When a press arm rises after its cut, this cap carries it. The cap closes the top of a hollow column; a spindle passes through it and lifts it by way of a ball bearing.

Datum is the column's top face. The column has an M84 x 2 thread, 23 mm deep, and an M8 set screw through its side, 13 mm below the datum, to lock the cap. The bearing is a 51107, 35 x 52 x 12 mm, and its upper washer must be centred with its top 20 mm below the datum. The spindle is 34.94 mm thick there and needs steadying sideways. A handwheel hub begins 33 mm above the datum. An angled grease nipple stands on the column's rim, 53 mm from the axis; as it is screwed in, its head sweeps in to 43 mm, about 12 mm up.

Column and arm weigh roughly 90 kg, and the drive accelerates them upward at about 6.4 m/s2. The cap comes off for bearing service. 200 a year, dry and dusty indoor use.

The cut does not pass through this part. It only lifts column and arm, about 90 x (9.8 + 6.4) = 1,500 N, and a full M84 thread in grey iron holds that easily. I turn it from iron bar.

A recess 52.4 mm wide and 3 mm deep in the lower end centres the bearing's washer. The 35 mm bore leaves the spindle 0.06 mm and so steadies it. Thread, recess, bore and the rim's underside are cut in one chucking, so that the bearing sits square to the column.

A rim of 90 mm seats on the column's top face and fixes the bearing's height. The column's set screw bears on the cap's thread and keeps it from working loose. Above the rim the cap tapers to 76 mm, because a straight side would stop the nipple's head as it turns. At 20 mm high it stays 13 mm under the handwheel. Two 6 mm holes in the top take a pin spanner.

The model, in FreeCAD:

```python
"""Column cap."""

import FreeCAD as App
import Part
from FreeCAD import Vector

BROKEN, BEVEL = 0.5, 1  # edges of cut pieces
THREAD_RELIEF = (4, 1.5)  # its width, and its depth, which is also that of the thread's chamfer
CAP_D = 90
CAP_H = 20
CAP_RIM_H = 3
CAP_TOP_D = 76
CAP_EDGE_R = 4
CAP_M = 84
CAP_THREAD_L = 23
CAP_PIN_X = 28
CAP_PIN_D = 6
CAP_PIN_IN = 8
LIFT_BEARING_BORE, LIFT_BEARING_OUTSIDE = 35, 52  # 51107, lifts the arm
WASHER_SINK, WASHER_PLAY = 3, 0.4  # depth of the recess that centres the bearing's upper washer, and its play


def turned(corners):
    """A revolved outline of (radius, place along Z)."""
    points = [Vector(r, 0, z) for r, z in corners]
    face = Part.Face(Part.makePolygon(points + points[:1]))
    return face.revolve(Vector(0, 0, 0), Vector(0, 0, 1), 360)


bore, recess, low = LIFT_BEARING_BORE / 2, (LIFT_BEARING_OUTSIDE + WASHER_PLAY) / 2, -CAP_THREAD_L
(width, depth), r = THREAD_RELIEF, CAP_M / 2
cap = turned([
    (bore, low + WASHER_SINK + BEVEL), (bore + BEVEL, low + WASHER_SINK),
    (recess, low + WASHER_SINK), (recess, low),  # takes the 51107
    (r - depth, low), (r, low + depth), (r, -width), (r - depth, -width), (r - depth, 0),  # M84 x 2
    (CAP_D / 2, 0), (CAP_D / 2, CAP_RIM_H), (CAP_TOP_D / 2, CAP_H),
    (bore + BROKEN, CAP_H), (bore, CAP_H - BROKEN),
])

top_edge = [e for e in cap.Edges
            if isinstance(e.Curve, Part.Circle)
            and abs(e.Curve.Radius - CAP_TOP_D / 2) < 1e-4
            and abs(e.Curve.Center.z - CAP_H) < 1e-4]
cap = cap.makeFillet(CAP_EDGE_R, top_edge)

for x in (CAP_PIN_X, -CAP_PIN_X):
    cap = cap.cut(Part.makeCylinder(CAP_PIN_D / 2, CAP_PIN_IN, Vector(x, 0, CAP_H - CAP_PIN_IN)))  # for a pin spanner

result = cap
Part.show(result)
```
